A desk lamp's lower hinge is clamped by hand with one screw, which is also its pivot. Datum: the face under the screw's head; depths run inward from it.
- Two disc springs (12 mm outside, 5.2 mm hole) fill the first 1.2 mm when pressed flat.
- A cheek with a 5.1 mm hole follows to 5.65 mm, then a tongue and washers with holes of 5.1 mm or more to 11.75 mm, then a brass cheek tapped M5 to 16.2 mm. Nothing may stick out beyond that.
- A bought steel pin, 3 mm thick and 30 mm long with grooves at its middle, is pressed across the head as a handle. Fingers need 5 mm behind it.
- 0.8 N m by hand must give at least 900 N of clamping, with the screw greased.
- Dry rooms, brass look, 1,000 a year.

Friction decides how much clamping the hand gets. The head therefore bears on the springs through a shoulder of only 8 mm. With grease at a friction of 0.12, thread and shoulder together take 0.83 mm of lever, and 0.8 N m gives about 960 N.

The M5 shank is 16 mm long. With the springs flat it reaches 4.25 mm into the tapped cheek and ends 0.2 mm short of the outside.

Behind the 1.5 mm shoulder the head narrows to 7 mm and rises to 9 mm. The 3 mm cross hole sits 5.5 mm up, which leaves 5.2 mm between the pin and the cheek for fingertips.

The screw is turned from free-cutting steel 11SMnPb30, because steel runs in a brass thread with less risk of seizing than brass on brass. Brass plating gives the colour.

CAD program (OpenSCAD, mm):

```openscad
// Clamp screw.

$fn = 96;

eps = 0.01;

M5 = [5, 0.8, 4.2];
edge = 0.5;   // usual chamfer
round_r = 1;  // usual radius
shank_l = 16;
thrust_d = 8;
thrust_h = 1.5;
key_d = 7;
key_h = 9;
bar_z = 5.5;
bar_d = 3;

module shank() {
    translate([0, 0, -shank_l])
        cylinder(d1 = M5[0] - 2 * edge, d2 = M5[0], h = edge);
    translate([0, 0, -shank_l + edge])
        cylinder(d = M5[0], h = shank_l - edge + eps);
}

// a small shoulder turns easily
module shoulder() {
    cylinder(d = thrust_d, h = thrust_h);
}

module key() {
    r = key_d / 2;
    rotate_extrude()
        polygon(concat(
            [[0, thrust_h - eps], [r, thrust_h - eps]],
            [for (i = [0 : 24])
                let (a = i * 90 / 24)
                [r - round_r + round_r * cos(a), key_h - round_r + round_r * sin(a)]],
            [[0, key_h]]
        ));
}

// the cross hole runs along x
module bar_hole() {
    translate([0, 0, bar_z])
        rotate([0, 90, 0])
            cylinder(d = bar_d, h = 2 * thrust_d, center = true);
}

difference() {
    union() {
        shank();
        shoulder();
        key();
    }
    bar_hole();
}
```
